This shaft turns a robot's gripper. Distances run forward from the gear motor's face.
- Motor shaft: 10 mm, to 25 mm; key 3 × 3 × 18 mm from 5.5 mm. 5 N m, 10 peak, 20 rpm.
- Slip ring: bore 20 mm, 26 to 50 mm. Its rotor's leads leave at the front and go on through your middle to a plug near the front end.
- Bearings 25 × 37 × 7 mm: 66 to 73 and 111 to 118 mm. The front one goes on first; the rear one arrives in the housing.
- Gripper's cup: bore 44 mm, 119.5 to 130 mm, with four 4.5 mm side holes at 125 mm, at 45° to the key, and a 4 mm dowel hole at the bottom, 15 mm from the axis, opposite the key.

Payload and gripper bend the shaft with 23 N m at the front bearing. Rain reaches the front. 100 a year.

Bending of 23 N m on a 25 mm section with a 13.5 mm bore gives 16 MPa, so 6061 is enough and saves weight at the arm's end. At peak torque the key presses on the keyway with about 85 MPa, which the alloy also stands.

The shaft is turned against the tailstock, with both bearing seats in one chucking. Only the front seat is tight, at 25.01 mm. The rear is 24.96 mm, so the housing's bearing slides on, is bonded, and is held by a circlip in a 1.3 mm groove.

Behind that the shaft steps down to 19.96 mm for the slip ring. A 7 mm side hole just ahead of the ring lets the leads into the bore.

The head is 43.95 mm across, with four radial M4 threads and a dowel hole, so the gripper comes off from outside and returns at the same angle.

CAD program (CadQuery, mm):

```python
"""Wrist shaft. Drawn along z, which runs forward; the gear motor's face lies at z = 228, and x looks toward the key. Only the front bearing's seat is tight."""

import cadquery as cq

EDGE = 0.3  # broken edge of turned pieces
LEAD_IN = 0.5  # chamfer at the mouth of a seat
FIT = 0.05  # comes off a spigot or shaft that slides into its seat
SHAFT_PRESS = 0.011  # interference of a bearing's inner ring on a shaft (m5)
GLUE_GAP = 0.04
KEY_W = 3
KEYWAY_TO = 6.4
BEARING_BORE, BEARING_WIDTH, BEARING_INNER = 25, 7, 28.8  # 6805
CIRCLIP_GROOVE_W = 1.3
CIRCLIP_GROOVE = 23.9  # DIN 471
WRIST_FRONT = 346
WRIST_REAR_BEARING, WRIST_RING_Z, WRIST_RING_BORE = 294, 254, 20  # slip ring
WRIST_SHAFT_BORE = 13.5
WRIST_SHAFT_END = 232
WRIST_HEAD_D, WRIST_HEAD_FROM, WRIST_HEAD_TO, WRIST_DOWEL_AT = 44, WRIST_FRONT + 1.5, 358, (-15, 0)  # the spigot that takes a tool
CUP_SCREW_Z = 353
CUP_SCREWS = [45, 135, 225, 315]
WRIST_WIRE_Z = 284.5
WRIST_MOTOR_SHAFT = 10

# radii of the turned profile
bore = WRIST_SHAFT_BORE / 2
motor = WRIST_MOTOR_SHAFT / 2
head = (WRIST_HEAD_D - FIT) / 2
shoulder = (BEARING_INNER - 0.8) / 2
press = (BEARING_BORE + SHAFT_PRESS) / 2
slide = (BEARING_BORE - GLUE_GAP) / 2
groove = CIRCLIP_GROOVE / 2
ring_seat = (WRIST_RING_BORE - GLUE_GAP) / 2

clip = WRIST_REAR_BEARING - CIRCLIP_GROOVE_W
press_end = WRIST_FRONT - BEARING_WIDTH

shaft = (
    cq.Workplane("XZ")
    .polyline([
        (bore, WRIST_HEAD_TO - EDGE),
        (bore + EDGE, WRIST_HEAD_TO),
        (head - LEAD_IN, WRIST_HEAD_TO),
        (head, WRIST_HEAD_TO - LEAD_IN),
        (head, WRIST_HEAD_FROM + EDGE),
        (head - EDGE, WRIST_HEAD_FROM),
        (shoulder, WRIST_HEAD_FROM),
        (shoulder, WRIST_FRONT),
        (press, WRIST_FRONT),
        (press, press_end),
        (slide, press_end - 1),
        (slide, WRIST_REAR_BEARING),
        (groove, WRIST_REAR_BEARING),
        (groove, clip),
        (slide, clip),
        (slide, clip - 3 + EDGE),
        (slide - EDGE, clip - 3),
        (ring_seat, clip - 3),
        (ring_seat, WRIST_SHAFT_END + EDGE),
        (ring_seat - EDGE, WRIST_SHAFT_END),
        (motor + EDGE, WRIST_SHAFT_END),
        (motor, WRIST_SHAFT_END + EDGE),
        (motor, WRIST_RING_Z),
        (bore, WRIST_RING_Z),
    ])
    .close()
    .revolve(360, (0, 0, 0), (0, 1, 0))
)

keyway = cq.Workplane("XY", origin=(0, 0, WRIST_SHAFT_END)).box(
    KEYWAY_TO, KEY_W, WRIST_RING_Z - WRIST_SHAFT_END, centered=(False, True, False)
)
shaft = shaft.cut(keyway)

# ahead of the slip ring, whose rotor's leads leave by its front face
wire_hole = cq.Workplane("YZ", origin=(WRIST_RING_BORE / 2 - 7, 0, WRIST_WIRE_Z)).circle(7 / 2).extrude(7)
shaft = shaft.cut(wire_hole)

cup_screw = cq.Workplane("YZ", origin=(head - 10, 0, CUP_SCREW_Z)).circle(4 / 2).extrude(10)
for angle in CUP_SCREWS:
    shaft = shaft.cut(cup_screw.rotate((0, 0, 0), (0, 0, 1), angle))

dowel = cq.Workplane("XY", origin=(*WRIST_DOWEL_AT, WRIST_HEAD_TO)).circle(4 / 2).extrude(-6)
shaft = shaft.cut(dowel)

result = shaft
```
